A griddle's gas rail is clamped to four valves over rubber seals, and the hose hangs on its inlet. Hold the inlet, so that a 100 N pull along the inlet leg doesn't reach those seals.

The rail is 16 mm steel tube. It runs level from the right, then turns down with a 32 mm bend. Datum is the corner where the two centre lines would meet, 49 mm in front of a sheet-steel bulkhead. The inlet leg leans 20° toward the bulkhead as it goes down. It is straight from 30 to 72 mm below the datum, and a 20 mm fitting covers it from 65 mm.

The bulkhead has two holes for M6 screws, put in from behind, 10 mm right of the leg's centre line, 13 and 33 mm below the datum. Stock weld nuts with a 7.9 mm collar are available. A cart leg stands 60 mm in front of the bulkhead, and a wall 27 mm left of the centre line. The air may reach 100 °C. Yearly need: 20,000.

The bracket has to join a tube's side to a flat wall, so it is an L of 2 mm mild steel, pierced, blanked and folded once.

One leaf lies on the bulkhead. Its two 8 mm holes take the collars of M6 weld nuts, because the screws come from behind and nobody can hold a loose nut there. The other leaf stands forward 45 mm and touches the tube's left side, where it is welded along the straight leg. It stays 15 mm clear of the cart's leg.

The bracket is 48 mm high, from 1 to 49 mm below the datum: enough for both screws and about 20 mm of weld, and well above the fitting.

The pull passes 38 mm from the middle of the screws, which makes 3.8 N·m. The forward leaf takes it on edge: 3,800 / (2 × 48² / 6) = 5 MPa. The leaf on the bulkhead is the weaker one, since the moment twists it between the fold and the screws: 3,800 / (48 × 2² / 3) = 59 MPa in shear. Mild steel yields in shear at about 135 MPa, so it holds. It gets heat-resisting paint with the rail, and the nuts' threads are masked.

The model, in FreeCAD:

```python
"""Rail bracket. Welded along the rail's inlet leg and screwed to the bulkhead, it keeps the pull of hose and spanner off the valves' seals.

The datum, where the rail's centre lines meet, lies at x = -428, y = -220, z = 771; x runs to the right, y toward the bulkhead and z up.
"""

import FreeCAD as App
import Part
from FreeCAD import Vector

T = 1
PILOT_HOLE = {6: 8, 10: 12.5}  # DIN 929 weld nuts centre in these by their collars
BODY_Y = 259
BULKHEAD_Y = -170
VALVE_INLET = 38
RAIL_D = 16
RAIL_X = -428
RAIL_Y = T - BODY_Y + VALVE_INLET
STAY_T, STAY_W, STAY_Z, STAY_SCREW_Z = 2, 30, (722, 770), (738, 758)  # the rail's bracket

STAY_X = RAIL_X - RAIL_D / 2
STAY_SCREWS = [(STAY_X + STAY_W - 12, z) for z in STAY_SCREW_Z]


def upright_edges(body, x, y):
    """The edges that stand along z at x and y."""
    return [e for e in body.Edges if all(abs(v.X - x) < 1e-4 and abs(v.Y - y) < 1e-4 for v in e.Vertexes)]


def pierce(body, points, d, reach=5):
    """Holes through the bulkhead's leg, at points given as x and z."""
    holes = [Part.makeCylinder(d / 2, reach, Vector(x, BULKHEAD_Y, z), Vector(0, -1, 0)) for x, z in points]
    return body.cut(holes)


face = BULKHEAD_Y - T
outline = [
    (STAY_X + STAY_W, face),
    (STAY_X - STAY_T, face),
    (STAY_X - STAY_T, RAIL_Y + 4),
    (STAY_X, RAIL_Y + 4),
    (STAY_X, face - STAY_T),
    (STAY_X + STAY_W, face - STAY_T),
]
profile = Part.makePolygon([Vector(x, y, min(STAY_Z)) for x, y in outline + outline[:1]])
bracket = Part.Face(profile).extrude(Vector(0, 0, max(STAY_Z) - min(STAY_Z)))
# the bend, inside and outside
bracket = bracket.makeFillet(STAY_T, upright_edges(bracket, STAY_X, face - STAY_T))
bracket = bracket.makeFillet(2 * STAY_T, upright_edges(bracket, STAY_X - STAY_T, face))
bracket = pierce(bracket, STAY_SCREWS, PILOT_HOLE[6])

result = bracket
Part.show(result)
```
